In the first stage of an oil-sealed vacuum pump, this ring is the chamber in which a 29.92 x 13.95 mm rotor turns with 0.05 mm of end play, while its two phenolic vanes reach 15 mm from the shaft axis at the top and 19 mm at the bottom. It is clamped between two flat 60 mm plates on 4 mm m6 dowels at (±25, -6) by M4 bolts at 45° on a 52 mm circle (from the shaft axis, x right seen from the motor, y up); the plate on the motor side brings air through a 6 mm hole at (-10, 21) and takes it away through a 4 mm hole at (9.5, 19). Surplus air leaves upward through a 7 mm wide reed, held by an M3 screw 10.5 mm from its 4 mm port and 3.5 mm from its square tail, under oil that stands 32 mm above the axis; 4,000 a year.

The vane tips fix the bore: 15 + 19 = 34 mm, centred 2 mm below the shaft. That leaves 0.04 mm over the rotor at the top, the line that separates intake from outlet. Nobody sets it, because the dowel holes are reamed to 4.02 mm in the same set-up as the bore.

I cut the ring from continuous-cast grey iron bar, which needs no pattern. The faces are ground and the bore honed, since vanes and oil film run on them. The width is 14 mm, for the rotor and its end play.

The intake is a 6 mm slot milled 11 mm deep from the motor side. The last 3 mm of bore stays whole, so the vane tips have a strip to cross on.

A 4 mm outlet rises to a flat 24 mm above the axis, where 8 mm of oil seals the reed. A second 4 mm hole branches from it to the next stage. The flat ends in a wall 3.6 mm from the reed's screw, so the reed's square tail cannot turn.

CAD program (CadQuery, mm):

```python
"""First cylinder."""

from math import atan2, cos, degrees, hypot, radians, sin
import cadquery as cq

PITCH = {3: 0.5, 4: 0.7, 5: 0.8, 6: 1}


def polar(r, angle):
    return r * cos(radians(angle)), r * sin(radians(angle))


def pair(x, y):
    return [(-x, y), (x, y)]


def square(circle):
    return [polar(circle / 2, angle) for angle in (45, 135, 225, 315)]


INLET_X = -10
PORT_D = 6
PORT = (INLET_X, 21)
STACK_D = 60
STAGES = (14, 9)
TIE_BOLTS, TIE_HOLE = square(52), 4.5
DOWELS = pair(25, -6)
DOWEL_D = 4
DOWEL_HOLE = DOWEL_D + 0.02  # the stack slides onto its m6 dowels by hand
BORE_D = 34
OFFSET = 2
VALVE_FLAT, OUTLET_D, OUTLET, REED_BOLT_X, REED_TAP = 24, 4, (9.5, 19), -1, 4.5
INTAKE_SLOT, INTAKE_LAND = (PORT, (-7, 12), PORT_D), 3  # ends and width
REED_W = 7
VALVE_WALL = REED_BOLT_X - REED_W / 2 - 0.1


def tapped(d, depth, origin):
    """A blind thread down -Y from the origin, drilled two pitches deeper."""
    core, deep = d - PITCH[d], depth + 2 * PITCH[d]
    return (
        cq.Workplane("XY", origin=origin)
        .polyline([(0, 0), (d / 2, 0), (d / 2, -depth), (core / 2, -depth), (core / 2, -deep), (0, -deep - 0.3 * core)])
        .close()
        .revolve(360, (0, 0), (0, 1))
    )


def channel(a, b, width):
    """A round-ended track from a to b, as (centre, length, width, angle)."""
    dx, dy = b[0] - a[0], b[1] - a[1]
    centre = ((a[0] + b[0]) / 2, (a[1] + b[1]) / 2)
    return centre, hypot(dx, dy) + width, width, degrees(atan2(dy, dx))


width = STAGES[0]

body = (
    cq.Workplane("XY")
    .circle(STACK_D / 2)
    .pushPoints(TIE_BOLTS)
    .circle(TIE_HOLE / 2)
    .pushPoints(DOWELS)
    .circle(DOWEL_HOLE / 2)
    .pushPoints([(0, -OFFSET)])
    .circle(BORE_D / 2)
    .extrude(width / 2, both=True)
)

valve_seat = (
    cq.Workplane("XY", origin=(VALVE_WALL, VALVE_FLAT, 0))
    .rect(STACK_D, STACK_D, centered=False)
    .extrude(width / 2, both=True)
)
body = body.cut(valve_seat)

centre, length, intake, angle = channel(*INTAKE_SLOT)
intake_slot = (
    cq.Workplane("XY", origin=(centre[0], centre[1], width / 2))
    .slot2D(length, intake, angle)
    .extrude(INTAKE_LAND - width)
)
body = body.cut(intake_slot)

outlet = (
    cq.Workplane("XZ", origin=(OUTLET[0], VALVE_FLAT, 0))
    .circle(OUTLET_D / 2)
    .extrude(BORE_D / 2)
)
body = body.cut(outlet)
body = body.cut(tapped(3, REED_TAP, (REED_BOLT_X, VALVE_FLAT, 0)))

# to the second stage
transfer = cq.Workplane("XY").center(*OUTLET).circle(OUTLET_D / 2).extrude(width)

result = body.cut(transfer)
```
